Two link frames of an AGV's lift must swing together so that the platform stays level. I'd like a rod that couples them on one side; the machine has two, so 600 a year.

The frames' pins are 16 mm, parallel and 220 mm apart, and that distance must match the spacing of the frames' own pivots closely. Each pin runs in a bronze bush, 20 mm outside and 12 mm long. Between the link's face and the clip there are 14 mm for the bush.

The rod mostly pushes, with up to 2.7 kN, and sometimes pulls. As the frames swing, the pins dip until they are 17 mm above the base plate. Dry hall.

The distance between the eyes decides whether the platform stays level, so both are reamed in one set-up, 220 mm apart. The blank is laser-cut from 10 mm S355 plate and zinc plated, with the bores kept bare.

The eyes are 30 mm across, which leaves 2 mm above the base at the lowest point and 5 mm of steel round each 20 mm bush. The bushes, 12 mm long, stand 1 mm proud on each side, so bronze and not the rod's edge touches the link or the clip.

Between the eyes the rod is 16 mm wide. The push gives 2,700/(16 × 10) = 17 MPa. Buckling the thin way would take π² × 210,000 × 1,333/220² = 57 kN, so a plain flat strip will do. Radii of 20 mm lead into the eyes.

CAD program (build123d, mm):

```python
"""Tie rod."""

from build123d import *

LEAD_IN = 0.5
TIP_X = 110
EYE_R = 14
PIN_BUSH = 20
TIE_T = 10
TIE_W = 16
HANGING, STANDING = (Align.CENTER, Align.CENTER, Align.MAX), (Align.CENTER, Align.CENTER, Align.MIN)


def drill(d, depth):
    Cylinder(d / 2, depth, align=HANGING, mode=Mode.SUBTRACT)


def seat(d, depth, lead=LEAD_IN):
    """A fitted or tapped bore with its lead-in."""
    drill(d, depth)
    Cone(d / 2, d / 2 + lead, lead, align=HANGING, mode=Mode.SUBTRACT)


def eye(d, depth):
    """A fitted through bore, with a lead-in at both ends."""
    seat(d, depth)
    with Locations((0, 0, -depth)):
        Cone(d / 2 + LEAD_IN, d / 2, LEAD_IN, align=STANDING, mode=Mode.SUBTRACT)


def eyed_rod(length, r, width):
    with BuildSketch(mode=Mode.PRIVATE) as s:
        Rectangle(length, width, align=(Align.MIN, Align.CENTER))
        with Locations((0, 0), (length, 0)):
            Circle(r)
        fillet([v for v in s.vertices() if abs(abs(v.Y) - width / 2) < 0.01], 20)
    return s.sketch


with BuildPart() as p:
    extrude(eyed_rod(2 * TIP_X, EYE_R + 1, TIE_W), TIE_T)
    with Locations((0, 0, TIE_T), (2 * TIP_X, 0, TIE_T)):
        eye(PIN_BUSH, TIE_T)

result = p.part
```
